- One of the mesh sides of a pool robot's dirt cassette. It tips outward for emptying and lifts off, with no tools.
- Datum: centre of the opening, on the ledge where the panel lies; x along, y up, z outward, in mm.
- Opening: 295.4 x 147.4, corner radius 5.7, 8 deep.
- Mesh: polyester cloth, 0.5 thick, 100 micrometres. It must not come loose or let dirt by at its edge.
- Floor below the opening: five slots, 17 x 2.8, at x 0, ±60 and ±120.
- Wall above the opening, y 73.7 to 76: two notches right through it, 7.2 wide, at x ±82, open outward from the ledge.
- Turn buttons above, at x ±82, y 76 to 83. Their hooks pass outside a radius of 21.9 about an upright axis 18 behind the ledge.
- Load: water flows outward. A clogged mesh sees 5 kPa, which pushes the panel off its ledge.
- Rinsed with a hose; chlorinated water.
- Yearly need: 80,000.

A clogged panel is pushed outward with 0.005 x 295 x 147 = 217 N, and is held only at its foot and at two points on top. So it needs a stiff frame: PP-GF30.

- The frame is moulded straight on to the mesh, so the plastic grips the weave all round and the cloth's edge lies flush in the frame.
- A flat frame, 2.6 mm thick with a 10 mm rim, seals on the ledge. Ribs on it bring the depth to 8 mm, all that the opening gives.
- Three uprights and four diagonals brace the frame and divide the mesh into small fields.
- Five tabs, 16 mm long, stand in the floor's slots. They take about half the load, and the panel tips about them.
- Two lugs, 6 mm wide, reach up behind the buttons' hooks. Each takes about 54 N, and sees 54 x 6 / 13 = 25 MPa.
- There is 0.3 mm of play all round.

The model, in FreeCAD:

```python
"""Filter panel. A braced frame, moulded on to the mesh; z = 0 is its face in the cassette's rebate.
It stands on five tabs and tips outward about them once the clips have left its two lugs."""

import math
import FreeCAD as App
import Part
from FreeCAD import Vector

DRAFT = 0.6  # degrees, on every moulded wall
LEAN = math.tan(math.radians(DRAFT))
CASSETTE_W = 52
CASSETTE_L = 300
CASSETTE_H = 152
REBATE_WALL = 2.3
PANEL_PLAY = 0.3
PANEL_T = 8
FRAME_T = 2.6
PANEL_TAB_YS = range(-120, 121, 60)
PANEL_TAB_L = 16
MESH_T = 0.5
SEAT_X = CASSETTE_W / 2 - PANEL_T  # the ledge on which a panel lies
CLIP_Y = 82
CLIP_H = 7
HOOK_R = (21.9, 25.6)
LUG_W = 6


def contour(span, z, r=0, grow=0.0):
    """A closed rectangular outline over span (x0, x1, y0, y1) with corner radius r, moved outward by grow."""
    x0, x1, y0, y1 = span[0] - grow, span[1] + grow, span[2] - grow, span[3] + grow
    if not r:
        corners = [Vector(x1, y0, z), Vector(x1, y1, z), Vector(x0, y1, z), Vector(x0, y0, z)]
        return Part.makePolygon(corners + corners[:1])
    r += grow
    runs = []
    for x, y, start in ((x1 - r, y0 + r, -90), (x1 - r, y1 - r, 0), (x0 + r, y1 - r, 90), (x0 + r, y0 + r, 180)):
        angles = [math.radians(start + turn) for turn in (0, 45, 90)]
        runs.append([Vector(x + r * math.cos(a), y + r * math.sin(a), z) for a in angles])
    edges = []
    for k, run in enumerate(runs):
        edges.append(Part.Arc(*run).toShape())
        edges.append(Part.makeLine(run[-1], runs[(k + 1) % len(runs)][0]))
    return Part.Wire(edges)


def drafted(span, h0, h1, r=0, grow=0.0):
    """An outline extruded from h0, narrowing toward h1 by the draft."""
    return Part.makeLoft([contour(span, h0, r, grow), contour(span, h1, r, grow - LEAN * abs(h1 - h0))], True, True)


def make_filter_mesh():  # 100 micrometre polyester cloth
    x, y = (CASSETTE_L - 13) / 2, (CASSETTE_H - 13) / 2
    return Part.Face(contour((-x, x, -y, y), 0, 4)).extrude(Vector(0, 0, MESH_T))


w, h = (size - 2 * (REBATE_WALL + PANEL_PLAY) for size in (CASSETTE_L, CASSETTE_H))
slant, brace = math.degrees(math.atan2(w / 4 - 6, h - 14)), math.hypot(w / 4 - 6, h - 14) + 12
parts = []
for z0, z1, rim, bar, foot in ((0, FRAME_T, 10, 4.2, 0), (FRAME_T, PANEL_T, 2.6, 2.4, 2.2)):  # flat frame, and the ribs on it
    outline = (-w / 2, w / 2, foot - h / 2, h / 2)
    upright = drafted((-bar / 2, bar / 2, 1 - h / 2, h / 2 - 1), z0, z1)
    diagonal = drafted((-bar / 2, bar / 2, -brace / 2, brace / 2), z0, z1)
    bars = [upright.translated(Vector(k * w / 4, 0, 0)) for k in (-1, 0, 1)]
    for k in range(4):
        turned = diagonal.rotated(Vector(0, 0, 0), Vector(0, 0, 1), (-1) ** k * slant)
        bars.append(turned.translated(Vector((k - 1.5) * w / 4, 0, 0)))
    openings = drafted(outline, z1, z0, 5.6 + 0.7 * rim, -rim).cut(bars)
    parts.append(drafted(outline, z0, z1, 5.6).cut(openings))

tab = [(1 - h / 2, 0), (-h / 2, 0), (-h / 2 - 4, 1.4), (-h / 2 - 4, FRAME_T), (1 - h / 2, FRAME_T)]
for x in PANEL_TAB_YS:
    profile = Part.makePolygon([Vector(x - PANEL_TAB_L / 2, y, z) for y, z in tab + tab[:1]])
    parts.append(Part.Face(profile).extrude(Vector(PANEL_TAB_L, 0, 0)))

for x in (-CLIP_Y, CLIP_Y):
    lug = Part.makeBox(LUG_W, CASSETTE_H / 2 + CLIP_H - (h / 2 - 1), 5, Vector(x - LUG_W / 2, h / 2 - 1, 0))
    rod = Part.makeCylinder(HOOK_R[0] - 0.15, 100)
    rod.Placement = App.Placement(Vector(x, 0, -SEAT_X), App.Rotation(Vector(1, 0, 0), -90))
    parts.append(lug.common(rod))

panel = parts[0].multiFuse(parts[1:])
result = panel.cut(make_filter_mesh()).removeSplitter()
Part.show(result)
```
